A cross tube ties the two arms that lift a rover's bin. Its flange bolts to the side of each arm, but the arm is a rectangular tube, open only at its ends, so nobody can hold twelve nuts inside. Design what the screws pull against.

Datum: the flange's centre on the arm's 3 mm wall. Twelve M5 screws stand on a 130 mm circle, one on the arm's length axis and then every 30 degrees. Two 6 mm dowels locate the flange on the same circle, 45 degrees off that axis; which pair is used depends on whether the arm is left or right. The wall may have a 100 mm hole in the middle, which must stay open for a driver.

Inside, the arm is 154 mm high and 44 deep. The joint passes up to 450 N·m. Four per rover, eight a year.

One tapped ring replaces twelve loose nuts. It is bonded inside the arm, against the wall, before the tube arrives.

I cut it by laser from 5 mm 6061-T6, then drill and tap it, ream the dowel seats and tumble it. Five millimetres gives an M5 screw six turns of thread. The torque comes to 450 / 0.065 = 6.9 kN round the circle, about 580 N a screw.

The ring runs from 112 to 148 mm in diameter. That leaves 9 mm from each hole's centre to either edge, clears the 100 mm opening, and goes inside the 154 mm arm with 3 mm a side.

There are four dowel seats rather than two, at 45 degrees in each quadrant, so the ring fits a left or a right arm in any of four positions. With two seats it would also fit both, but only when turned the right way before it is bonded. They are 5.98 mm, for a press fit, and each lies midway between two screws.

The model, in FreeCAD:

```python
"""Nut ring. z = 0 lies on the inner face of the arm's wall, and x runs along the arm."""

import math
import FreeCAD as App
import Part
from FreeCAD import Vector

DOWEL_SEAT = 5.98
TUBE_PCD = 130
TUBE_BOLTS = 12
NUT_RING_WIDE, NUT_RING_T = 18, 5


def polar(r, angle, about=(0, 0)):
    return about[0] + r * math.cos(math.radians(angle)), about[1] + r * math.sin(math.radians(angle))


def circle_of(d, count, start=0, about=(0, 0)):
    return [polar(d / 2, start + 360 * k / count, about) for k in range(count)]


def pierce(d, points):
    """Cutters for round holes through the ring."""
    return [Part.makeCylinder(d / 2, NUT_RING_T + 2, Vector(x, y, -1)) for x, y in points]


TUBE_HOLES, TUBE_DOWELS = circle_of(TUBE_PCD, TUBE_BOLTS), circle_of(TUBE_PCD, 4, 45)  # two take dowels: the pair on one side of the x axis on a left arm, the other pair on a right arm

ring = Part.makeCylinder((TUBE_PCD + NUT_RING_WIDE) / 2, NUT_RING_T)
ring = ring.cut(
    pierce(TUBE_PCD - NUT_RING_WIDE, [(0, 0)])
    + pierce(5, TUBE_HOLES)
    + pierce(DOWEL_SEAT, TUBE_DOWELS)
)

result = ring
Part.show(result)
```
